This plate closes the underside of a small camera quadcopter and clamps its four arms against the deck above. Datum: craft centre, X right, Y to the nose, mm.

- M2 x 10 clamp screws at (±21.9, ±12.75) and (±16, ±53.7). They also cross a 2.5 arm and a 1.5 deck, and need at least 4 of thread beyond. Arm eyes are 6 across.
- Each arm carries 2.5 N of thrust, 31 outboard of its screws.
- M2 threads for an action camera at (±16, 21.7), usable from below; 2.5 is free above the plate.
- Captive board screws, heads 3.5 across, stand above it at x ±12.75, y ±12.75 and ±38.25, and at x ±10, y ±10, ±15.5 and ±35.5. A 1.5 hex key must reach them from below.
- Cooling air must reach the boards.
- Keep out of the 63.5 propeller circles at (±49.5, ±37.75).
- 2,000 a year.

The propellers leave a narrow strip down the middle, so the plate is a belly 31.2 mm wide with ears reaching out to the clamp screws. Gussets carry each ear's load back into the belly. The ears have 3 mm of radius, matching the arm eyes.

FR4 sheet, drilled and routed, needs no tooling and insulates the boards. At 1.5 mm thick it leaves 4.5 mm of clamp screw for the thread.

Broaching nuts give the camera threads. They go in 3.75 mm holes and need 4.2 mm from centre to edge, so each sits in a lobe of 4.7 mm radius, still clear of the blades.

The key holes are 2.4 mm: a 1.5 mm key passes and a 3.5 mm head does not. Twelve cross slots, 5 mm wide at 9 mm pitch, let air in. Ten are 20 mm long. The two at y ±13.5 are 16 mm, because 20 mm ones would break into the key holes.

The part in CadQuery (millimetres):

```python
"""Bottom plate."""

from math import cos, radians, sin
import cadquery as cq

PLATE_T = 1.5  # unclad sheet, ordered in this thickness
BLEND_R = 2
SCREW_HOLE = 2.2
NUT_HOLE = 3.75
CENTRE_POST_X = 21.9
CENTRE_POST_Y = 12.75
END_POST_Y = 53.7
ACTION_CAM = 32  # M2 square for an action camera, which shares two clamp screws
END_POST_X = ACTION_CAM / 2
MOUNT_Y = END_POST_Y - ACTION_CAM
EYE_R = 3  # material round each clamp screw
TAIL_Y = END_POST_Y + EYE_R
BOARD_SMALL = 20
BOARD_LARGE = 25.5
BELLY_W = 31.2
EAR_ANGLE = 42  # of the gussets at the middle ears
END_EAR_ANGLE = 62
BELLY_LOBE_R = 4.7
LOUVRE_L = 20
LOUVRE_W = 5
LOUVRE_PITCH = 9
LOUVRES = 12
SHORT_LOUVRE_L = 16  # the two that end between key holes
KEY_HOLE = 2.4  # under each board screw, for a hexagon key of 1.3 or 1.5


def polar(centre, radius, angle):
    return (centre[0] + radius * cos(radians(angle)), centre[1] + radius * sin(radians(angle)))


def pair(x, y):
    return [(-x, y), (x, y)]


def four(x, y):
    return pair(x, y) + pair(x, -y)


def sharp(edge):
    """Whether an upright edge of the outline is a sharp corner: along the belly, or where a lobe meets a gusset."""
    at = edge.Center()
    on_belly = abs(at.x) < BELLY_W / 2 + 0.1 and abs(at.y) < TAIL_Y - 1
    under_lobe = MOUNT_Y - BELLY_LOBE_R < at.y < MOUNT_Y - 1
    return on_belly or under_lobe


CLAMP_POSTS = four(CENTRE_POST_X, CENTRE_POST_Y) + four(END_POST_X, END_POST_Y)
FRONT_MOUNTS = pair(END_POST_X, MOUNT_Y)
BOARD_PLACES = (-BOARD_LARGE, 0, BOARD_LARGE)
BOARD_HOLES = sorted({(x, y + place) for place in BOARD_PLACES for side in (BOARD_SMALL, BOARD_LARGE) for x, y in four(side / 2, side / 2)})


def ear_bar(x, y, angle, way):
    """A bar through two clamp screws, with gussets that run back to the belly toward +Y (way 1) or -Y (way -1)."""
    start = polar((x, y), EYE_R, way * (90 - angle))
    end = polar(start, (start[0] - BELLY_W / 2) / cos(radians(angle)), way * (180 - angle))
    half = [(x, y), start, end]
    gussets = cq.Workplane("XY").polyline(half + [(-u, v) for u, v in reversed(half)]).close().extrude(PLATE_T)
    return cq.Workplane("XY").center(0, y).slot2D(2 * x + 2 * EYE_R, 2 * EYE_R).extrude(PLATE_T).union(gussets)


plate = cq.Workplane("XY").rect(BELLY_W, 2 * TAIL_Y).extrude(PLATE_T)
for way in (1, -1):
    plate = plate.union(ear_bar(CENTRE_POST_X, way * CENTRE_POST_Y, EAR_ANGLE, way))
    plate = plate.union(ear_bar(END_POST_X, way * END_POST_Y, END_EAR_ANGLE, -way))
plate = plate.union(cq.Workplane("XY").pushPoints(FRONT_MOUNTS).circle(BELLY_LOBE_R).extrude(PLATE_T))
plate = plate.edges("|Z").filter(sharp).fillet(BLEND_R)

# cooling slots, which also take a strap
louvres = [(0, LOUVRE_PITCH * (i - (LOUVRES - 1) / 2)) for i in range(LOUVRES)]
between_holes = [(x, y) for x, y in louvres if abs(abs(y) - BOARD_LARGE / 2) < LOUVRE_W / 2]
full_length = [place for place in louvres if place not in between_holes]

cutters = (
    cq.Workplane("XY")
    .pushPoints(full_length).slot2D(LOUVRE_L, LOUVRE_W).extrude(PLATE_T)
    .pushPoints(between_holes).slot2D(SHORT_LOUVRE_L, LOUVRE_W).extrude(PLATE_T)
    .pushPoints(BOARD_HOLES).circle(KEY_HOLE / 2).extrude(PLATE_T)
    .pushPoints(CLAMP_POSTS).circle(SCREW_HOLE / 2).extrude(PLATE_T)
    .pushPoints(FRONT_MOUNTS).circle(NUT_HOLE / 2).extrude(PLATE_T)
)

result = plate.cut(cutters)
```
